- Front wall of a sealed battery housing on a port vehicle's upper deck; salt air and driven rain.
- Fits between end walls and under a roof: 3,160 mm wide, 1,117 mm high. Datum: its centre.
- Two flat covers, 1,530 × 1,027 mm, lie side by side at x = ±790 on foam strip 50 mm wide along their edges.
- Each cover has twelve M8 screws. About its centre: (±740, ±488.5), (±247, ±488.5), (±740, ±163).
- Battery packs, 980 mm long over their lugs and 900 mm high, must pass through either opening.
- An M8 earthing bolt goes on the middle line, 200 mm above the bottom edge.
- 80 a year.

This wall has to be a flat sealing face and a large opening at once. I cut it from one 8 mm sheet of 304 stainless by laser; a frame welded from strips would need straightening before the foam could seal. The thickness gives the M8 cover screws one diameter of thread, so no nuts are needed inside.

Each opening is 1,430 × 927 mm. A pack passes with 27 mm to spare in height and 450 mm in length. The openings are 100 mm smaller than the covers both ways, which leaves exactly the 50 mm land that the foam needs.

A post 150 mm wide remains between the openings; it carries the inner edges of both covers and the earthing bolt. Paint would insulate the earthing lug from the wall, so a spot 40 mm across, round the bolt's hole on the inner face, is masked before painting. It stays bare: stainless steel needs no paint inside the sealed housing. Opening corners have a 30 mm radius.

CAD program (build123d, mm):

```python
"""Housing door frame."""

import functools
from build123d import *

DECK_Z = 8850
INOX = "stainless steel 304"
GREY = "#85867f paint"


def rect(x0, y0, x1, y1, r=0):
    return [(x0, y0, r), (x1, y0, r), (x1, y1, r), (x0, y1, r)]


def centred(w, h, r=0, x=0, y=0):
    return rect(x - w / 2, y - h / 2, x + w / 2, y + h / 2, r)


def grid(xs, ys):
    return [(x, y) for x in xs for y in ys]


def pair(v, about=0):
    return (about - v, about + v)


def outline(points):
    """A sketch through corners (x, y) or (x, y, radius)."""
    with BuildSketch() as sketch:
        Polygon(*[p[:2] for p in points], align=None)
        for x, y, r in (p for p in points if len(p) > 2 and p[2]):
            fillet(sketch.vertices().sort_by_distance((x, y, 0))[0], r)
    return sketch.sketch


def plate(t, corners, holes=None, windows=()):
    """A plate about the XY plane. holes: {diameter: centres}; windows: further outlines."""
    with BuildPart() as part:
        with BuildSketch():
            add(outline(corners))
            for window in windows:
                add(outline(window), mode=Mode.SUBTRACT)
            for d, centres in (holes or {}).items():
                with Locations(*centres):
                    Circle(d / 2, mode=Mode.SUBTRACT)
        extrude(amount=t / 2, both=True)
    return part.part


PIECES = {}


def listed(name, entry):
    PIECES[name] = entry
    return functools.cache


def made(name, material, finish, **more):
    return listed(name, {"folder": name.lower().replace(" ", "_"), "material": material, "finish": finish, **more})


def shifted(centres, x, y=0):
    return [(x + a, y + b) for a, b in centres]


HOUSING_FLAT = 3160
HOUSING_TOP = 9977
SHELF_T = 10
DOOR_FRAME_T = 8
HOUSING_Z = DECK_Z + SHELF_T
HOUSING_H = HOUSING_TOP - HOUSING_Z
EARTH_UP = 200


def door_screws(width, height):
    """Round the edge of one of the two doors in a frame of that size, about the door's middle."""
    x, y = width / 4 - 50, height / 2 - 70
    return grid((*pair(x), *pair(round(x / 3))), pair(y)) + grid(pair(x), pair(round(y / 3)))


def door_frame(width, height, kerb=0):
    """kerb: the blank height under its doors."""
    doors = grid(pair(width / 4), [kerb / 2])
    return plate(DOOR_FRAME_T, centred(width, height), {8: [p for at in doors for p in shifted(door_screws(width, height - kerb), *at)] + [(0, EARTH_UP - height / 2)]},
                 [centred(width / 2 - 150, height - kerb - 190, 30, *at) for at in doors])


@made("Housing door frame", INOX, GREY)
def make_housing_door_frame():
    """Before painting, a spot 40 across is masked on the inner face, round the earthing bolt's hole: the lug needs bare metal."""
    return door_frame(HOUSING_FLAT, HOUSING_H)


result = make_housing_door_frame()
```
